Design the pin at the heart of a mirror's friction swivel. Heights are from the stem's end face, which has an M6 hole, 11 mm deep, relieved to 6.2 mm for its first 1.5 mm. The ball's centre is at 22.2 mm.

- A plastic collar has a 10.5 mm round seat from 0 to 4.5 mm. It must not turn on you, and its floor presses down at 4.5 mm with 310 N. Above that its hole is 8.2 mm.
- The ball's conical hole must come to rest on a round 8 mm surface between 7.7 and 12 mm.
- A cup washer with a hexagonal hole, 7.25 mm across flats, slides on you without turning. Its hexagonal part starts at about 16 mm and must be free to drop 3 mm.
- The spring ends at 32.7 mm, under a 1.2 mm M5 washer and a 6.2 mm M5 locknut tightened to 4 N m.

The tip may reach 43 mm. A hand puts up to 10.6 N m on the joint at the stem. 20,000 a year.

One headed pin does four jobs in turn along its length. Above the flange, each section is no wider than the one below, so every piece drops on from the top.

The flange is 10.6 mm across and 4.5 mm high. A straight knurl, its crests 0.2 mm proud, bites into the collar. The flange also protects the M6 root: 9 N m gives about 7.5 kN, and the flange starts to lift only at about 13 N m of bending, above the 10.6 asked.

An 8 mm round shank runs to 12.2 mm as the ball's stop. From there a hexagon of 7 mm across flats, its corners within the 8 mm round, guides the cup washer. It ends at 32.7 mm, where the nut clamps the washer on it and so fixes the spring's length. The M5 tip is 9 mm long and shows 1.6 mm beyond the nut.

It is cold headed from 23MnB4, with threads and knurl rolled, hardened to class 8.8 and zinc plated.

The model, in CadQuery:

```python
"""Pivot stud."""

import math

import cadquery as cq

ROOT_D, ROOT_PITCH, ROOT_L = 6, 1, 10  # M6, tightened into the stem to 9 N m by the hexagon
KNURL_D, KNURL_L, KNURL_EDGE = 10.6, 4.5, 0.3  # flange as headed; the crests of its straight knurl rise 0.2 a side and bite into the collar
STUD_D, KEY_AF, KEY_DEPTH = 8, 7, 10  # the round shank is the tilt stop; the hexagon keys the cup washer down to this depth below the ball's centre
TIP_D, TIP_PITCH, TIP_L = 5, 0.8, 9  # M5; the pivot nut clamps the washer on the hexagon's end with 4 N m, which sets the spring
STUD_CHAMFER = 0.4  # each thread ends one pitch short of its shoulder
COLLAR_L = 28.5
COLLAR_SEAT = 14
BALL_RISE = 7.7
CUP_SEAT = 5.5
SPRING_L = 16
CENTRE_Z = COLLAR_L + BALL_RISE - COLLAR_SEAT  # of the ball, above the stem's end
KEY_Z, KEY_TOP = CENTRE_Z - KEY_DEPTH, CENTRE_Z - CUP_SEAT + SPRING_L


def blank(d, pitch):
    """Diameter on which a thread is rolled."""
    return d - 0.65 * pitch


key = cq.Workplane("XY", origin=(0, 0, KEY_Z))
shank = cq.Workplane("XY").circle(STUD_D / 2).extrude(KEY_Z)
flange = cq.Workplane("XY").circle(KNURL_D / 2).extrude(KNURL_L).faces(">Z").edges().chamfer(KNURL_EDGE)
stud = (
    key.polygon(6, KEY_AF / math.cos(math.pi / 6))
    .extrude(KEY_TOP - KEY_Z)
    .intersect(cq.Workplane("XY", origin=(0, 0, KEY_Z)).circle(STUD_D / 2).extrude(KEY_TOP - KEY_Z))
    .union(shank)
    .union(flange)
)

root_end = cq.Plane(origin=(0, 0, 0), xDir=(1, 0, 0), normal=(0, 0, -1))
tip_end = cq.Plane(origin=(0, 0, KEY_TOP), xDir=(1, 0, 0), normal=(0, 0, 1))
for end, d, pitch, length in ((root_end, ROOT_D, ROOT_PITCH, ROOT_L), (tip_end, TIP_D, TIP_PITCH, TIP_L)):
    stud = stud.union(cq.Workplane(end).circle(blank(d, pitch) / 2).extrude(pitch))
    stud = stud.union(cq.Workplane(end).workplane(offset=pitch).circle(d / 2).extrude(length - pitch))

result = stud.faces("<Z or >Z").edges().chamfer(STUD_CHAMFER)
```
